- Leads oil between a hydraulic motor under a sheet cover and a hose above the cover. One pipe feeds, an identical one returns, 62 mm away.
- Datum: the motor's port face, pointing up.
- Lower end: a cutting ring fitting for 28 mm pipe, which takes the pipe from 22 to 44 mm above the datum.
- Cover: its top is 120 mm above the datum, with a 34 mm slot that the pipe travels along. A shutter clamps round the pipe from 121 to 133 mm, so it must be straight and round there.
- Upper end: the hose's cutting ring end for 28 mm pipe, 16 mm deep. It must lie level and well above the shutter.
- Oil: 160 bar, 175 at the relief valve, 110 L/min.
- The motor strokes 170 mm with every shot.
- Yearly need: 3,000.

The fittings and the shutter call for 28 mm pipe. With a 3 mm wall the bore is 22 mm, so 110 L/min flows at 4.8 m/s. At 175 bar the hoop stress is 17.5 x 28 / (2 x 3) = 82 MPa, about a third of S235's yield.

The pipe rises straight to 199 mm above the port, which gives the fitting and the shutter a round, straight length. One bend of 56 mm radius, twice the diameter, then turns it level at 255 mm. The hose leaves sideways, well clear of the shutter. Plain square ends suit cutting rings, so nothing is welded.

The level leg reaches 100 mm from the upright's axis: 44 mm is straight after the bend and 16 mm of that enters the hose end. Setting the ring sizes it: with its nut it needs about 42 mm of straight pipe at this size. A reach of 76 mm would keep the hose closer to the motor but leave only 20 mm straight, some 22 mm short, and the joint could leak or let go under pressure. The hose end sits 24 mm further out for it, and the hose's designer is asked to lead the hose from there.

The part in OpenSCAD (millimetres):

```openscad
// Motor pipe.

$fn = 192;

eps = 0.01;

// in cutting ring fittings
riser_d = 28;
riser_wall = 3;
riser_h = 255;
riser_bend = 56;
riser_reach = 100;  // 44 straight after the bend, for setting the hose end's cutting ring
riser_stop = 22;

module section(d, wall) {
    difference() {
        circle(d = d);
        circle(d = d - 2 * wall);
    }
}

// Pipe up from z = stop, through a quarter bend, then out along +x to reach.
module bent_tube(d, wall, bend, stop, h, reach) {
    // upright leg
    translate([0, 0, stop])
        linear_extrude(h - bend - stop + eps)
            section(d, wall);

    // bend
    translate([bend, 0, h - bend])
        rotate([90, 0, 0])
            rotate([0, 0, 90])
                rotate_extrude(angle = 90)
                    translate([bend, 0])
                        section(d, wall);

    // level leg
    translate([bend - eps, 0, h])
        rotate([90, 0, 90])
            linear_extrude(reach - bend + eps)
                section(d, wall);
}

bent_tube(riser_d, riser_wall, riser_bend, riser_stop, riser_h, riser_reach);
```
